The battery of our floor robot goes in from below, and its bay needs a cover that the owner can take off with a screwdriver. Measure heights from the floor, and the rest from the middle of the bay.

The bay's mouth is 69.5 x 39 mm, in a belly at z 11. Nothing may hang lower, since the robot crosses door bars. At each short end the belly has a recess 16 wide, which runs out to x ±47.3 and up to z 16.4; a pilot hole for a 2.2 mm screw, head 1.8 high, opens in its roof at x ±41.5. The pack weighs 200 g. Its underside is at z 15, and a foam pad 3 mm thick goes between pack and cover so that nothing rattles.

Flush with the belly, and with no screw head below it: that decides the shape. The plate is 68.9 x 38.4 mm, which leaves 0.3 mm all round, and 2 mm thick, so its top is at z 13. The foam has 2 mm for its 3 mm, so it is squeezed by a third.

At each end a wall 2.5 mm thick rises to a tongue that lies against the recess's roof, from z 14.4 to 16.4. The screws go through these tongues. Their heads sit 3.4 mm above the belly's face and are 1.8 mm high, so a door bar can't touch them. The pack's weight is only 2 N, but the foam pushes harder: a pad of 60 x 32 mm in soft polyurethane, at 15 kPa, gives some 20 N where it touches the rounded pack. Two small screws hold that easily, yet the plate and its tongues would bow over half a millimetre below the belly, which isn't allowed. So the foam must be cut to two strips of 6 x 32 mm, one at each end of the plate beside the wall: they push with about 4 N together, and the bow stays within 0.1 mm.

I mould it in ABS. The cavity reaches under the tongues, so no slide is needed. But it leaves downward, and walls that narrow upward on all sides would hold it: 1 degree over 3.4 mm makes an undercut of 0.06 mm. So the walls' outer faces lean the other way, from x ±36.50 at the belly to ±36.56 under the tongues. The inner faces belong to the core, which leaves upward, and lean to suit it.

The model, in build123d:

```python
"""Battery cover."""

import math
from build123d import *

SKIN = 3.4  # thickness of the robot's bottom
THIN = 2
DRAFT = 1
SMALL_CLEAR = 2.6
BELLY_Z = 11
FLOOR_Z = BELLY_Z + SKIN
PACK_L = 67
PACK_W = 37
PACK_SCREW_X, PACK_COVER_X = 41.5, 47


def rect(x0, x1, y0, y1, radius=0):
    with BuildSketch() as sketch:
        with Locations(((x0 + x1) / 2, (y0 + y1) / 2)):
            Rectangle(abs(x1 - x0), abs(y1 - y0))
        if radius:
            fillet(sketch.vertices(), radius)
    return sketch.sketch


def rects(width, length, *places, radius=0):
    return Sketch([rect(x - width / 2, x + width / 2, y - length / 2, y + length / 2, radius).face() for x, y in places or [(0, 0)]])


def discs(diameter, *places):
    with BuildSketch() as sketch:
        with Locations(*places or [(0, 0)]):
            Circle(diameter / 2)
    return sketch.sketch


def both(*places):
    return [(side * x, y) for x, y in places for side in (1, -1)]


def prism(outline, start, end, angle=DRAFT, plane=Plane.XY):
    """The outline at height start, extruded to end; it narrows by the draft angle on the way."""
    base = plane.offset(start)
    way = base.z_dir * math.copysign(1, end - start)
    solids = []
    for face in outline.faces():
        with BuildPart() as feature:
            extrude(base * face, amount=abs(end - start), dir=way)
            if angle:
                flanks = [flank for flank in feature.faces() if abs(flank.normal_at().dot(way)) < 0.5]
                draft(flanks, Plane(base.origin, z_dir=way), angle)
        solids += feature.part.solids()
    return Part(solids)


def pad(outline, start, end, angle=DRAFT, plane=Plane.XY):
    add(prism(outline, start, end, angle, plane))


def pocket(outline, start, end, angle=DRAFT, plane=Plane.XY):
    add(prism(outline, start, end, angle, plane), mode=Mode.SUBTRACT)


def hole(outline, start, end, plane=Plane.XY):
    pocket(outline, start, end, 0, plane)


with BuildPart() as cover:
    pad(rects(PACK_L + 1.9, PACK_W + 1.4, radius=2), BELLY_Z, BELLY_Z + THIN, 0)
    pad(rects(2.7, 15, *both((PACK_L / 2 + 1.85, 0))), BELLY_Z, FLOOR_Z + THIN)
    pocket(rects(4, 20, *both((PACK_L / 2 + 5, 0))), BELLY_Z, FLOOR_Z)  # leans the walls' outer faces for the cavity, which leaves downward
    tongue = PACK_COVER_X - PACK_L / 2 - 2
    pad(rect(-PACK_COVER_X, PACK_COVER_X, -7.3, 7.3, 2) - rects(2 * (PACK_COVER_X - tongue), 20), FLOOR_Z, FLOOR_Z + THIN, 0)
    hole(discs(SMALL_CLEAR, *both((PACK_SCREW_X, 0))), FLOOR_Z, FLOOR_Z + THIN)

result = cover.part
```
